- Carries the live parts of a three-pole 250 A, 690 V fuse switch on a vertical metal plate, and hinges its cover. Datum: on the underside, midway between the upper and lower terminal bolts and 3.5 mm above the underside's middle, x upward, z out from the plate.
- Plate bolts: 10.5 mm holes in fours, 25 (x) by 30 mm (y), around y ±57.
- Six copper straps, undersides at z 19, at y 0 and ±57. M10 bolts at x ±87.5 take 20 Nm, into nuts 16 mm across flats and 8.4 high. Screws of 4 mm at x ±76, 14.5 mm either side.
- Cover forks: 8.4 mm eyes with 6.1 mm mouths, about x -85, z 56, between y 82 and 88.8 each side. Up to 1 kN each.
- Two shrouds rest at z 13, x -114 to 107, y ±88.5. The cover shuts on z 69, 184 mm wide.
- The shrouds' catches, 7 mm wide, hook into both side walls under z 17, at x 86 and -106. Two clips, 12 (x) by 20 mm (y), hold the shrouds' floors at x ±21.5, y 0, and hook under z 6.
- With the cover shut, each of its arms has a tooth at x -72.6, z 5.9, by which the base holds the empty cover shut, and a stud at x -49, z 55 that reaches y ±89.8.
- About 100 W of heat inside, in 40 °C air.
- Two side slides at most; 20,000 a year.

The base must insulate, bear bolt torque and let heat out, so it is moulded in flame-retardant glass-filled PA6. The floor is 2.5 mm thick and the side walls 2.8 mm at the rim.

Each strap rests on a grid of ribs. A hexagonal pocket, 16.4 mm across, stops the nut turning, and two screw bosses share the 20 Nm with it. The pockets are blind, so nothing live reaches the plate. Pads 4.2 mm thick take the plate bolts.

The two slides go to the side walls, where they form ribs and five 50 x 4 mm vents each. That leaves none for the pivots. A shaft up through the floor under each one lets the mould form its underside in the straight draw. Each pivot is held at both ends, between side wall and cheek. Its flats, 5.7 mm apart, pass the fork's mouth and slant at 45 degrees, which leaves round faces where the forks push and pull.

The model, in CadQuery:

```python
"""Base."""

from math import cos, radians, sin, tan
import cadquery as cq

DRAFT, SHUT_OFF, PLAY = 0.5, 3.5, 0.2
PITCH = 57
POLES = (-PITCH, 0, PITCH)
WIDTH, RIM, UPPER_END, LOWER_END, WALL = 184, 69, 107, 114, 2.5
INSIDE = 89.2
GROOVES, GROOVE_HIGH, GROOVE_DEEP, VENT_LONG = range(15, 61, 9), 4, 0.6, 50
WALL_RIBS, SWITCH_RIBS, RIB = (46.5, 99), (59, 67), 2
PARTITION_Y = 27.4
PARTITION = 2.2
BAY_WALL_TOP = 62
PIVOT_X, PIVOT_Z, PIVOT_D, PIVOT_FLATS, PIVOT_TILT = -85, 56, 8, 5.7, 45
CHEEK, CHEEK_Y, CHEEK_THICK, CHEEK_TOP = (-95, -75), 79.8, 3.6, 63.5
GUIDE, GUIDE_Z, GUIDE_Y, REBATE, KEY = (-61, -43), 49, 90.1, (17, 36), 8
FIXING_X, FIXING_Y, FIXING_D, FIXING_PAD = 25, 30, 10.5, 4.2  # NH1 base fixing pattern
SNAP_X = (86, -106)
SNAP_WIDE = 7
SNAP_Z = 17
BARB = 0.8
JAW_RIBS, SCREW_BOSS, SCREW_PILOT = (46, 61), 9, 3.4
DETENT, DETENT_Y, DETENT_WIDE, DETENT_Z, DETENT_PEAK = (-74.5, -47.5), 85.4, 5.4, (2, 5), (-72.6, 5.9)
JAW = (41.5, 67)
TERMINAL_X = 87.5
STRAP_Z = 19
STRAP_END = 101
SCREW_X = 76
SCREW_Y = 14.5
NUT_FLATS = 16
NUT_HIGH = 8.4
SHROUD_Z = 13
FLOOR = 15
HOOD_X = 39.6
CLIP_X = 21.5
CLIP_LONG = 12
CLIP_Y = 10
CLIP_CATCH = 6
ARM_Y = 82


def both(y, about=(0,)):
    return [middle + side * y for middle in about for side in (-1, 1)]


def span(middle, length):
    return middle - length / 2, middle + length / 2


def lean(height, angle=DRAFT):
    return height * tan(radians(angle))


def rise(plan, z, draft=DRAFT):
    """Extrudes a plan from height z[0] to z[1], narrowing on the way."""
    solid = plan.extrude(abs(z[1] - z[0]), taper=draft)
    if z[1] < z[0]:
        solid = solid.mirror("XY")
    return solid.translate((0, 0, z[0]))


def pad(x, ys, wide, z, draft=DRAFT):
    """A drafted rectangular pad or pocket at each of ys."""
    plan = cq.Workplane("XY").pushPoints([(sum(x) / 2, y) for y in ys]).rect(abs(x[1] - x[0]), wide)
    return rise(plan, z, draft)


def boss(places, d, z):
    """A drafted round boss or hole at each of places."""
    return rise(cq.Workplane("XY").pushPoints(places).circle(d / 2), z)


def hexagon(places, flats, z):
    """A drafted hexagonal boss or pocket at each of places, with flats toward the ends."""
    corner = flats / 2 / cos(radians(30))
    plan = cq.Workplane("XY")
    for x, y in places:
        plan = plan.polyline(
            [(x + corner * cos(radians(a)), y + corner * sin(radians(a))) for a in range(30, 390, 60)]
        ).close()
    return rise(plan, z)


def across(points, wide):
    """An outline in x and z, extruded across the poles."""
    return cq.Workplane("XZ").polyline(points).close().extrude(wide / 2, both=True)


def along(points, x, long):
    """An outline in y and z and its mirror image, extruded lengthwise at x."""
    end = cq.Workplane("YZ", origin=(x, 0, 0)).polyline(points).close()
    return end.extrude(long / 2, both=True).mirror("XZ", union=True)


def tapered(x, wide, z, angle=SHUT_OFF):
    """A trapezoid that is wide across at z[0] and grows toward z[1]."""
    far = wide / 2 + lean(abs(z[1] - z[0]), angle)
    return [(x - wide / 2, z[0]), (x + wide / 2, z[0]), (x + far, z[1]), (x - far, z[1])]


def base_shaft(x, wide, top, y, angle=SHUT_OFF):
    """A pair of shafts up through the floor, under the pivots or under the shrouds' catches."""
    outline = [(y[0], top), (y[1], top), (y[1] + lean(top + 1), -1), (y[0] - lean(top + 1, angle), -1)]
    return along(outline, x, 40).intersect(across(tapered(x, wide, (top, -1)), WIDTH))


def base_underside():
    """The hollows that open to the mounting plate"""
    hollows = base_shaft(PIVOT_X, PIVOT_D + 1, PIVOT_Z, (CHEEK_Y + 1, INSIDE + PLAY), DRAFT)
    for x in SNAP_X:
        hollows = hollows.union(base_shaft(x, SNAP_WIDE + 1, SNAP_Z, (INSIDE - 3, INSIDE + BARB - PLAY)))
    hollows = hollows.union(
        pad((PIVOT_X, DETENT[1]), both(DETENT_Y), DETENT_WIDE + 2, (0, DETENT_Z[0]), draft=0)
    )
    for x in both(CLIP_X):
        hollows = hollows.union(pad(span(x, CLIP_LONG + 1.5), [0], 2 * CLIP_Y + 3, (0, CLIP_CATCH)))
    return hollows


def base_room():
    return pad((-LOWER_END - 5, UPPER_END + 5), [0], 2 * INSIDE, (RIM, WALL))


base = across(
    tapered((UPPER_END - LOWER_END) / 2, UPPER_END + LOWER_END - 2 * lean(RIM), (RIM, 0), DRAFT), WIDTH
).cut(base_room())

# Ribbed sides, with five vents between the ribs
base = base.cut(
    cq.Workplane("XY")
    .pushPoints([(0, y, z) for y in both(WIDTH / 2) for z in GROOVES])
    .box(3 * LOWER_END, 2 * GROOVE_DEEP, GROOVE_HIGH + 1)
)
base = base.cut(
    cq.Workplane("XZ")
    .pushPoints([(0, z) for z in GROOVES[1:]])
    .slot2D(VENT_LONG, GROOVE_HIGH)
    .extrude(WIDTH, both=True)
)

# Ribs that locate the upper shroud, ribs that flank a bay for a signal switch on each side, recesses for the cover's studs and rebates in the rim
for xs, deep in ((WALL_RIBS, 4), (SWITCH_RIBS, 5.5)):
    for x in xs:
        base = base.union(pad(span(x, 3.2), both(INSIDE + 0.5 - deep / 2), deep, (1, RIM)))
for x, z in ((GUIDE, GUIDE_Z), (REBATE, RIM - 3)):
    base = base.cut(pad(x, both(GUIDE_Y - 1), 2.3, (RIM, z)))
base = base.union(pad(span(0, KEY), both(INSIDE - 1), 4, (1, FLOOR + 1)))  # keys that set both shrouds lengthwise

# Thick pads for the fixing bolts, ribs that tie them to the sills under the shrouds, and walls between the poles
base = (
    base.union(pad(both(FIXING_X), both((PARTITION_Y + INSIDE) / 2), INSIDE - PARTITION_Y, (1, FIXING_PAD)))
    .union(pad(both(HOOD_X + 1), both(PARTITION_Y) + both(PITCH), RIB, (1, SHROUD_Z)))
    .union(pad(span(0, RIB), [0], 2 * INSIDE, (1, SHROUD_Z)))
)
for way, end in ((1, UPPER_END), (-1, LOWER_END)):
    for x in (HOOD_X + 1, end - 1.5):
        base = base.union(pad(span(way * x, RIB), [0], 2 * INSIDE + 2, (1, SHROUD_Z)))
    base = base.union(pad((way * (HOOD_X + 1), way * (end - 1.5)), both(PARTITION_Y), RIB, (1, SHROUD_Z)))
    base = base.union(pad((way * JAW[0], way * (end - 2.2)), both(PARTITION_Y), PARTITION, (1, BAY_WALL_TOP)))
    # Contact seats: a grid of ribs, a nut trap, and two screw bosses that share the bolt's torque with it
    for x in (*JAW_RIBS, TERMINAL_X - (NUT_FLATS + WALL) / 2, TERMINAL_X):
        base = base.union(pad(span(way * x, RIB), POLES, 2 * SCREW_Y, (1, STRAP_Z)))
    base = base.union(
        pad((way * (JAW_RIBS[0] - RIB), way * STRAP_END), both(SCREW_Y, POLES), RIB, (1, STRAP_Z))
    )
    terminals, screws = [(way * TERMINAL_X, y) for y in POLES], [(way * SCREW_X, y) for y in both(SCREW_Y, POLES)]
    base = (
        base.union(hexagon(terminals, NUT_FLATS + 2 * WALL, (1, STRAP_Z)))
        .cut(hexagon(terminals, NUT_FLATS + 2 * PLAY, (STRAP_Z, STRAP_Z - NUT_HIGH - PLAY)))
        .cut(boss(terminals, NUT_FLATS - 1, (STRAP_Z, WALL)))
        .union(boss(screws, SCREW_BOSS, (1, STRAP_Z)))
        .cut(boss(screws, SCREW_PILOT, (STRAP_Z, WALL + 1)))
        .union(pad(span(way * CLIP_X, CLIP_LONG + 5.5), [0], 2 * CLIP_Y + 7, (1, SHROUD_Z)))
        .cut(pad(span(way * CLIP_X, CLIP_LONG + 3 * PLAY), [0], 2 * (CLIP_Y + PLAY), (SHROUD_Z, CLIP_CATCH)))
    )
base = base.union(pad(CHEEK, both(CHEEK_Y), CHEEK_THICK, (1, CHEEK_TOP)))
base = base.cut(base_underside())
base = base.cut(
    cq.Workplane("XY")
    .pushPoints([(x, y) for x in both(FIXING_X / 2) for y in both(FIXING_Y / 2, both(PITCH))])
    .cylinder(3 * FIXING_PAD, FIXING_D / 2)
)

# Two tongues in the floor spring up behind a tooth on each arm's elbow and keep the cover shut
(tip, root), (low, high) = DETENT, DETENT_Z
base = base.cut(pad((PIVOT_X, root), both(DETENT_Y), DETENT_WIDE + 2, (low, WALL), draft=0))
tongue = across(
    [(tip, low), (root + 4, low), (root + 1, high), (DETENT_PEAK[0] + 5, high), DETENT_PEAK, (tip, low + 1.5)],
    DETENT_WIDE,
)
for y in both(DETENT_Y):
    base = base.union(tongue.translate((0, y, 0)))

# Pivots, each between the side wall and a cheek: round where the switching loads bear, with slanted flats that let the forks off
for y in both(ARM_Y + 3):
    middle = cq.Workplane("XZ", origin=(PIVOT_X, y, PIVOT_Z))
    flats = (
        middle.transformed(rotate=(0, 0, -PIVOT_TILT))
        .rect(PIVOT_D + 1, PIVOT_FLATS)
        .extrude(5, both=True)
    )
    base = base.union(middle.circle(PIVOT_D / 2).extrude(5, both=True).intersect(flats))

result = base
```
